Two of these hold the ends of a coil spring that guards the hoses of a welding robot, one at the elbow and one at the head, so 300 are made a year. Each presses the spring, 42 mm in outside diameter, into a half bore of 42.5 mm whose flat face lies in the plane of the spring's axis. M4 threads, 11 mm deep, stand in that face 28 mm to each side of the axis. At the head the seat is a slot 20 mm wide, between two ears 80 mm apart. The spring must neither slide nor turn under a pull of 50 N, and its wire must not be crushed.

A grip needs a set amount of squeeze, not one that depends on how hard the screws are tightened. So the clamp closes metal to metal on the flat face, and its own half bore is cut 1 mm shallow: 20.25 mm deep against 21.25 in the seat. Together they leave 41.5 mm for a 42 mm spring, a squeeze of 0.5 mm.

It is 19 mm wide for the 20 mm slot and 70 long between ears 80 apart. Two 4.5 mm holes have their screw heads sunk to 16 mm above the joint, so M4 x 25 screws reach 9 mm into the threads. The outer corners are cut off by 11 mm.

The profile is milled from 6061 plate, tumbled to take off edges that could cut a hose, and anodised black.

CAD program (CadQuery, mm):

```python
"""Spring clamp."""

import cadquery as cq

CLEAR = {3: 3.4, 4: 4.5, 5: 5.5, 6: 6.6, 8: 9, 10: 11}
SPRING_D = 42
GRIP_T, GRIP_HALF, GRIP_SCREWS, GRIP_SEAT = 19, 35, (-28, 28), 16
GRIP_BORE, GRIP_SET = SPRING_D + 0.5, 1  # the cap's half of the bore is shallower, and squeezes the spring by 0.5
GRIP = [(0, -GRIP_HALF), (GRIP_HALF - 11, -GRIP_HALF), (GRIP_HALF, 11 - GRIP_HALF), (GRIP_HALF, GRIP_HALF - 11), (GRIP_HALF - 11, GRIP_HALF), (0, GRIP_HALF)]
LEAD = 0.5

result = (
    cq.Workplane("YZ")
    .polyline(GRIP)
    .close()
    .extrude(GRIP_T / 2, both=True)
    # The spring's seat, with a lead-in
    .copyWorkplane(cq.Workplane("YZ", origin=(GRIP_T / 2, 0, 0)))
    .pushPoints([(-GRIP_SET, 0)])
    .cskHole(GRIP_BORE, GRIP_BORE + 2 * LEAD, 90)
    # The screw holes, with seats for the heads
    .copyWorkplane(cq.Workplane("ZX", origin=(0, GRIP_HALF, 0)))
    .pushPoints([(z, 0) for z in GRIP_SCREWS])
    .cboreHole(CLEAR[4], 8, GRIP_HALF - GRIP_SEAT)
)
```
